- What it is for: the outer ring of a round lifting magnet. It carries flux down to the steel plate and guards the coil.
- Above: a back plate 446 mm across, welded on from outside.
- Height: the pole face lies 60 mm below the back plate's underside, level with the centre pole.
- Inside: a coil former 406 mm across.
- Below the coil: a closing ring 420 mm across and 5 mm thick, with its outer face 2 mm behind the pole face. It must sit true to the centre pole and be seal-welded.
- Flux: 22.6 mWb. The face should pull at least 8 kN at that flux.
- Room: 480 mm across.
- Set down on gritty plates all day, in rain; 200 are needed a year.

Pull is Φ²/(2μ₀A), so at a fixed flux a narrower face pulls harder. A face from 421 to 456 mm has 241 cm² and gives 8.4 kN at 0.94 T.

Behind the face the wall is 20 mm thick, with a 416 mm bore that leaves 5 mm round the coil former. A seat of 421 mm, 7 mm deep, makes a shoulder for the closing ring and puts it 2 mm behind the face, away from grit.

A ring cut from thick plate would waste its middle. Here a laser-cut S235 strip is rolled and seam-welded. Rolling and welding leave it slightly out of round, so the seat is milled only once the shell is welded, true to the centre pole. The pole face is ground last.

The top outer edge is bevelled 5 mm. It meets the 446 mm back plate there and gives the weld a sloping step.

The model, in OpenSCAD:

```openscad
// Outer pole. The pole face lies at z = 0, and the back plate's underside at z = 60.

$fn = 360;
eps = 0.01;

PAD_D = 456;
PAD_H = 90;
BACK_D = 446;
BACK_T = 30;
RING_H = PAD_H - BACK_T;
RING_BEVEL = (PAD_D - BACK_D) / 2;  // the sloping step that carries the weld round the pad
RING_WALL = 20;  // behind the face; the closing ring's seat narrows the face itself to 17.5, or 241 cm2
RING_BORE = PAD_D - 2 * RING_WALL;
CLOSE_T = 5;
CLOSE_BACK = 2;  // the closing ring lies behind the pole faces
CLOSE_TOP = CLOSE_BACK + CLOSE_T;
CLOSE_SEAT_D = 421;

module ring() {
    difference() {
        rotate_extrude()
            polygon([
                [0, 0],
                [PAD_D / 2, 0],
                [PAD_D / 2, RING_H - RING_BEVEL],
                [PAD_D / 2 - RING_BEVEL, RING_H],
                [0, RING_H]
            ]);
        translate([0, 0, -eps])
            cylinder(d = RING_BORE, h = RING_H + 2 * eps);
        translate([0, 0, -eps])
            cylinder(d = CLOSE_SEAT_D, h = CLOSE_TOP + eps);
    }
}

ring();
```
